In a prosthetic ankle, this part joins the hydraulic damper's body to the ankle yoke and closes the upper end of the body. Measured down the damper from the yoke pin's axis, the body offers a seat at 9 mm, on a 0.5 mm shim, with an M16 × 1 thread below it, and a 14 mm rod seal at 17.4 mm that needs backing; a 10 mm tail rod comes up through that seal to 7 mm from the pin axis, and the air it displaces leaves by a port in the body at 15.3 mm. The shim is lapped to suit, from 0.4 to 0.9 mm, so that the tightened eye's pin lies square to the body within 2°. The 8 mm pin runs in a bush of 10 mm outside diameter and 12 mm length between ears 16.4 mm apart, and nothing may rise more than 7.5 mm above its axis while the damper leans 4° to 8° in the yoke. It carries 3.7 kN in both directions, outdoors; 1,000 are needed a year.

The eye has to be a bearing, a screwed plug and a seal backing in one short length. I turn it from 7075-T6 bar, then mill two flats 16 mm apart, which leaves 0.2 mm to each ear.

The crown is milled to a 10.2 mm radius and tops out 7.3 mm above the pin. A flat top at that height would lift its corner past 7.5 mm at 8° of lean.

The thread is 3.8 mm long: 3.7 kN over roughly 95 mm² of shear area is 39 MPa. Below it a 14.6 mm nose runs on to 17.4 mm and backs the rod seal. The shim decides at what angle the eye comes tight: the pin lines up every half turn, which is 0.5 mm of thread, and the shim's range covers that.

A flat-bottomed 10.2 mm bore receives the tail rod. It stops 6.6 mm from the pin axis, so 0.4 mm stays free beyond the rod (0.3 mm on the thinnest shim) and 1.6 mm of metal remains under the bush. A 1.5 mm cross hole lets the trapped air out to the body's port.

The model, in build123d:

```python
"""Damper eye. The origin lies on the pin's axis and z runs down the damper, so the crown points to -z."""

import math
from collections import namedtuple
from build123d import *

X, Y, Z = Vector(1, 0, 0), Vector(0, 1, 0), Vector(0, 0, 1)
SIDES = (-1, 1)  # the two directions along the pin
COARSE = {2: 0.4, 2.5: 0.45, 3: 0.5, 4: 0.7, 5: 0.8, 6: 1, 8: 1.25}  # ISO 261 pitches
Bore = namedtuple("Bore", "at way d depth kind pitch lead past blunt core", defaults=("drill", None, 0, None, False, None))


def steps(start, *lands, edge=0.4, inside=False):
    """A turned profile [(diameter, z)] from lands (diameter, up to z), with its sharp corners chamfered."""
    out, points = (-1 if inside else 1), []
    for k, (d, end) in enumerate(lands):
        before = out * (d - lands[k - 1][0]) / 2 if k else edge
        after = out * (d - lands[k + 1][0]) / 2 if k + 1 < len(lands) else edge
        a, b = (min(edge, max(rise, 0)) for rise in (before, after))
        points += [(d - 2 * out * a, start), (d, start + a), (d, end - b), (d - 2 * out * b, end)]
        start = end
    return [p for k, p in enumerate(points) if not k or math.dist(p, points[k - 1]) > 1e-6]


RELIEF_W, RELIEF_DEEP = 1.5, 1.4  # thread reliefs: width, and depth on the diameter
BUSH_D = 10
ROD_D = 10
EAR_R = 7.5
EAR_GAP = 16.4
POT_FROM = 9
POT_EYE_D, POT_EYE_TOP, POT_EYE_ROUND, POT_EYE_HALF, POT_EYE_THREAD, POT_EYE_NOSE, POT_EYE_END = 20, 0.1 - EAR_R, 3.5, EAR_GAP / 2 - 0.2, 16, 14.3, 17.4  # the eye's nose backs the tail rod's seal
POT_EYE_OUT = [(POT_EYE_D - 2 * POT_EYE_ROUND, POT_EYE_TOP), (POT_EYE_D, POT_EYE_TOP + POT_EYE_ROUND, POT_EYE_ROUND), *steps(0, (POT_EYE_D, POT_FROM), (POT_EYE_THREAD, POT_EYE_NOSE), (POT_EYE_THREAD - RELIEF_DEEP, POT_EYE_END), edge=0.3)[2:]]
POT_EYE_GROOVES, TAIL_ROOM = [(POT_EYE_THREAD - RELIEF_DEEP, POT_FROM, POT_FROM + RELIEF_W)], [Bore((0, 0, POT_EYE_END), -Z, ROD_D + 0.2, 10.8, "flat")]
POT_EYE_HOLES = [Bore((0, POT_EYE_HALF, 0), -Y, BUSH_D, EAR_GAP + 1, "ream", lead=0.3)]
TAIL_VENT = 15.3
POT_EYE_VENT = [Bore((POT_EYE_THREAD / 2, 0, TAIL_VENT), -X, 1.5, 4)]


def outline(corners):
    """A polygon; a third number rounds that corner."""
    with BuildSketch() as sketch:
        with BuildLine():
            Polyline(*[c[:2] for c in corners], close=True)
        make_face()
        for u, v, radius in (c for c in corners if len(c) > 2):
            fillet(sketch.vertices().sort_by_distance((u, v, 0))[0], radius)
    return sketch.sketch


def rectangle(u0, u1, v0, v1, radius=0):
    return outline([(u, v, radius) if radius else (u, v) for u, v in ((u0, v0), (u1, v0), (u1, v1), (u0, v1))])


def belt(*circles):
    """The outline that a belt takes round circles (u, v, radius), listed anticlockwise."""
    spans = []
    for (u0, v0, r0), (u1, v1, r1) in zip(circles, [*circles[1:], circles[0]]):
        spans.append(math.atan2(v1 - v0, u1 - u0) - math.acos((r0 - r1) / math.hypot(u1 - u0, v1 - v0)))
    rim = lambda c, a: (c[0] + c[2] * math.cos(a), c[1] + c[2] * math.sin(a))
    with BuildSketch() as sketch:
        with BuildLine():
            for k, circle in enumerate(circles):
                wrap = (spans[k] - spans[k - 1]) % math.tau
                ThreePointArc(rim(circle, spans[k - 1]), rim(circle, spans[k] - wrap / 2), rim(circle, spans[k]))
                Line(rim(circle, spans[k]), rim(circles[(k + 1) % len(circles)], spans[k]))
        make_face()
    return sketch.sketch


def prism(sketch, axis, start, end, mode=Mode.ADD):
    """Extrudes a sketch along "x" (drawn as y, z), "y" (x, z) or "z" (x, y)."""
    plane, way = {"x": (Plane.YZ, X), "y": (Plane.XZ, Y), "z": (Plane.XY, Z)}[axis]
    return extrude(Pos(way * start) * (plane * sketch), amount=end - start, dir=way, mode=mode)


def turned(outside, inside=None, grooves=(), recesses=()):
    """Revolves two profiles about z, and cuts grooves outside and recesses inside, each (diameter, from, to)."""
    inside = inside or [(0, outside[0][1]), (0, outside[-1][1])]
    half = lambda p: (p[0] / 2, p[1])
    with BuildSketch(Plane.XZ) as sketch:
        with BuildLine():
            for profile in (outside, inside):
                for a, b in zip(profile, profile[1:]):
                    RadiusArc(half(a), half(b), -b[2]) if len(b) > 2 else Line(half(a), half(b))
            for k in (0, -1):
                Line(half(inside[k]), half(outside[k]))
        make_face()
        for d, start, end in grooves:
            add(rectangle(d / 2, d, start, end), mode=Mode.SUBTRACT)
        for d, start, end in recesses:
            add(rectangle(0, d / 2, start, end), mode=Mode.SUBTRACT)
    revolve(sketch.sketch, Axis.Z)


POINT, REAM_STOCK, REAM_PAST = 0.3, 0.2, 0.6  # a drill's cone in diameters; what a reamer takes; how far its drill goes on
LEAD_IN = math.tan(math.radians(30))


def thread_of(bore):
    """Pitch, tap drill and drilled depth of a tapped hole."""
    pitch = bore.pitch or COARSE[bore.d]
    return pitch, bore.core or round(bore.d - pitch, 2), bore.depth + (bore.past or 3 * pitch)


def pointed(bore):
    return bore.kind in ("drill", "ream", "tap") and bore.d < 16 and not bore.blunt


def drill(bores):
    """Cuts a table of holes."""
    for b in bores:
        r = b.d / 2
        wall = [(r + b.lead, 0), (r, b.lead), (r, b.depth)] if b.lead else [(r, 0), (r, b.depth)]
        if b.kind == "tap":
            _, core, deep = thread_of(b)
            wall += [(core / 2, b.depth), (core / 2, deep)]
        elif b.kind == "ream":
            wall += [(r - REAM_STOCK / 2, b.depth), (r - REAM_STOCK / 2, b.depth + REAM_PAST)]
        elif b.kind == "sink":
            wall = [(r, 0), (r - b.depth, b.depth)]
        elif b.kind == "cone":
            wall = [(r, 0), (r - b.depth * LEAD_IN, b.depth)]
        section = outline([(0, 0), *wall, (0, wall[-1][1] + pointed(b) * 2 * POINT * wall[-1][0])])
        revolve(Plane(origin=b.at, z_dir=b.way).location * (Plane.XZ * section), Axis(b.at, b.way), mode=Mode.SUBTRACT)


crown = POT_EYE_D / 2 + 0.2
with BuildPart() as eye:
    turned(POT_EYE_OUT, grooves=POT_EYE_GROOVES)
    for s in SIDES:
        prism(rectangle(-POT_EYE_D, POT_EYE_D, -POT_EYE_D, POT_FROM), "y", s * POT_EYE_HALF, s * POT_EYE_D, Mode.SUBTRACT)
    prism(belt((0, POT_EYE_TOP + crown + 0.1, crown), (0, POT_EYE_END, crown)), "y", -POT_EYE_D, POT_EYE_D, Mode.INTERSECT)
    drill(TAIL_ROOM + POT_EYE_HOLES + POT_EYE_VENT)

result = eye.part
```
